In a motor-driven derailleur, a lever and a link turn on one pin, and this spring holds the link against a stop on the lever. When the chain blocks the link, the lever moves on by up to 33 degrees and the spring must wind tighter without harm, 60,000 springs a year, outdoors in salt and rain. At rest it should give 400 to 550 N mm. It sits on a plastic arbor of up to 5.9 mm diameter, in a gap of 14.0 mm between the lever's face and the link's cheek; the link's web passes 5.5 mm from the pin's axis. The lever offers a flat shelf, tangential to the coil and reaching about 11 mm from the tangent point. The link offers a rest 12.2 to 15.6 mm from the axis, next to its cheek. With the link on its stop, shelf and rest stand at 47 degrees to each other.

The room is short and narrow, so I use square wire: at the same 1.7 mm it is 1.7 times as stiff as round. Stainless spring steel 301 stands the salt. The spring is coiled on a CNC machine and then stress relieved.

With a mean radius of 4.10 mm and 5.6 turns, the rate is about 16.4 N mm per degree. Full travel adds 33 × 16.4 = 540 N mm. From about 450 N mm at rest, the stress ends near 1.16 × 990 × 6 / 1.7³ = 1,400 MPa at the coil's inside, where the curvature adds 16%. I estimate this at nearly four fifths of the wire's strength; that needs a fatigue test.

The free coil is 9.9 mm outside and 12.8 mm long, so it clears the web and fits the gap. Wound up, its bore shrinks from 6.5 to about 6.3 mm and still clears the arbor. Both legs are straight and tangential, 9.2 mm to the lever's shelf and 16.5 mm to the link's rest, so no extra bends are needed.

Between shelf and rest the spring is already wound by 450 / 16.4 = 27 degrees. Coiled to the shape it has there, it would not press on the link at rest at all. So the program draws the free shape, which has 27 degrees less turn, 2,000 instead of 2,027, on a mean radius of 4.10 mm. Its legs stand at 20 degrees to each other, and come to 47 as it is wound up on fitting.

The part in CadQuery (millimetres):

```python
"""Saver spring, drawn free; at rest it is wound up by 27 degrees."""

import cadquery as cq

SAVER_WIRE = 1.7
SAVER_R = 4.1  # free; 4.05 at rest
SAVER_PITCH = 2
SAVER_FROM = -47
SAVER_LEGS = (9.2, 16.5)
SAVER_WIND = 27  # degrees from the free shape to rest
SAVER_TURN = 5 * 360 + 180 - SAVER_FROM - SAVER_WIND  # free; holds the link on its stop, and yields when the link is blocked


def coil(wire, radius, pitch, turn):
    """Right-handed square wire about z, from the x axis."""
    path = cq.Workplane(obj=cq.Wire.makeHelix(pitch, pitch * turn / 360, radius))
    return cq.Workplane("XZ").center(radius, 0).rect(wire, wire).sweep(path, isFrenet=True)


def leg(length):
    """A straight length of the wire, from the x axis."""
    return cq.Workplane("XZ").center(SAVER_R, 0).rect(SAVER_WIRE, SAVER_WIRE).extrude(length)


end_leg = (
    leg(-SAVER_LEGS[1])
    .rotate((0, 0, 0), (0, 0, 1), SAVER_TURN)
    .translate((0, 0, SAVER_PITCH * SAVER_TURN / 360))
)

result = (
    coil(SAVER_WIRE, SAVER_R, SAVER_PITCH, SAVER_TURN)
    .union(leg(SAVER_LEGS[0]))
    .union(end_leg)
)
```
